- Ties the two beams of a 3 m camera-crane track section together and keeps their rails parallel.
- The beams are 6061 aluminium box sections, 75 wide and 130 high with 10 mm walls, 800 mm apart between centres. They can be cut to suit. The ties' middles lie 56 mm above their undersides.
- Four ties to a section.
- The drive pushes along one beam only, with up to 3 kN. If the feet slip, half of that must cross to the other beam.
- Used indoors and out; a section is carried by hand and must stay under 1 m wide.
- 16 needed a year.

Half of 3 kN over four ties is 375 N each, across 725 mm between the beams' inner faces. With both ends fixed that bends a tie with 375 × 0.3625 = 136 N m. Stock pipe of 48.3 × 5 mm has a section modulus of 6.7 cm³, so it sees 20 MPa, which 6061 bears even beside a weld. It is the beams' own alloy, so it welds to them.

A flat bar between the beams would hang on one wall at each end. The pipe passes through both walls of each beam instead, which fixes it far better against racking. At 890 mm it stands 7.5 mm out of each outer face and leaves room for a weld all round. Two square saw cuts make it.

The part in FreeCAD (millimetres):

```python
"""Cross tube."""

import FreeCAD as App
import Part
from FreeCAD import Vector

CROSS_D = 48.3
CROSS_WALL = 5
CROSS_L = 890


def sleeve(d, bore, z0, z1):
    outer = Part.makeCylinder(d / 2, z1 - z0, Vector(0, 0, z0))
    inner = Part.makeCylinder(bore / 2, z1 - z0, Vector(0, 0, z0))
    return outer.cut(inner)


d = CROSS_D
wall = CROSS_WALL
length = CROSS_L

tube = sleeve(d, d - 2 * wall, 0, length)

result = tube
Part.show(result)
```
